A dividing head's 217 mm lever swings this plate back to lift the locking plunger and carry the drive pawl. Seen from the front at rest, from the spindle axis, the plunger's 6 mm tip must rest freely 51.5 mm to the right, then rise to 57 mm within about 14° of the 93° anticlockwise swing, against 114 to 177 N; the pawl's M6 pivot screw, loaded with 500 N, sits 3.8 mm right and 66.5 mm up, and its spring post, 8 mm, 15.5 mm left and 72.3 mm up. The carrier behind has a 75.92 mm spigot and four M6 x 20 screws through a 10 mm flange, on a 90 mm circle at 45°; the wheel is 11.5 mm ahead of that flange, a fixed boss stands at 60 mm radius beside the plunger, 86 mm is free elsewhere, and 1,000 a year run in oil.

Lifting the plunger and carrying the pawl both need exact places on one swinging part, so a single plate does both. It is milled from C45, and the ramp, where the plunger rubs, is hardened locally.

The edge runs at 57 mm radius, which gives the full lift and passes the fixed boss with 3 mm to spare. At the plunger it dips to 50.5 mm, 1 mm below the resting tip, so the plunger seats in its notch and not on the cam. The ramp between them climbs at about 30°. With friction of 0.15, 177 N x tan 38.5° x 57 mm = 8 N m, or 37 N at the lever.

A lug reaches out to carry the pivot thread and the post's hole, with about 4 mm of steel beyond the post.

At 11 mm thick, the plate clears the wheel by 0.5 mm, and the M6 x 20 screws end 1 mm inside its front face.

CAD program (FreeCAD, mm):

```python
"""Cam plate."""

from math import cos, radians, sin
import FreeCAD as App
import Part
from FreeCAD import Vector

PIVOT = Vector(59.5, 30, 0)
PIVOT_M = 6
HEEL_ANGLE = 40
SPRING_ARM = 9
POST_OFF = 18
POST_SHANK = 8
DRIVE_AT = 60
CAM_THICK = 11
CAM_R = 57
CAM_LOW = 50.5
CAM_BORE = 76
CAM_FILLET = 5.5
CAM_DIP = (-14, -2, 8, 20)  # top and foot of the lifting ramp, foot and top of the far side
LUG_R, LUG = 84, (70, 80, 110, 120)
CARRIER_CIRCLE = 90

Z = Vector(0, 0, 1)


def polar(radius, angle):
    return Vector(radius * cos(radians(angle)), radius * sin(radians(angle)), 0)


def bolt_circle(diameter, count, start=0):
    return [polar(diameter / 2, start + 360 * k / count) for k in range(count)]


def heel(out, back):
    """A point of the pawl's heel, from its pivot."""
    return App.Rotation(Z, HEEL_ANGLE).multVec(Vector(out, back, 0))


def pawl_seats(angle):
    """Pivot and spring post of the pawl that works in the notch at this angle."""
    turn = App.Rotation(Z, angle)
    return [turn.multVec(PIVOT + p) for p in (Vector(0, 0, 0), heel(SPRING_ARM, POST_OFF))]


def cam_blank():
    dip = [polar(r, a) for r, a in zip((CAM_R, CAM_LOW, CAM_LOW, CAM_R), CAM_DIP)]
    rim = Part.Arc(dip[-1], polar(CAM_R, 180), dip[0]).toShape()
    disc = Part.Face(Part.Wire([rim] + Part.makePolygon(dip).Edges))

    corners = [polar(r, a) for r, a in zip((CAM_LOW, LUG_R, LUG_R, CAM_LOW), LUG)]
    lug = Part.Face(Part.makePolygon(corners + corners[:1]))

    up = Vector(0, 0, CAM_THICK)
    cam = disc.extrude(up).fuse(lug.extrude(up)).removeSplitter()
    upright = [e for e in cam.Edges if e.BoundBox.ZLength > CAM_THICK / 2]
    return cam.makeFillet(CAM_FILLET, upright)


pivot, post = pawl_seats(DRIVE_AT)
holes = [Part.makeCylinder(CAM_BORE / 2, CAM_THICK + 2, Vector(0, 0, -1))]
for p in [pivot] + bolt_circle(CARRIER_CIRCLE, 4, 45):
    holes.append(Part.makeCylinder(PIVOT_M / 2, CAM_THICK + 2, p - Z))
holes.append(Part.makeCylinder(POST_SHANK / 2, CAM_THICK + 2, post - Z))

result = cam_blank().cut(holes)
Part.show(result)
```
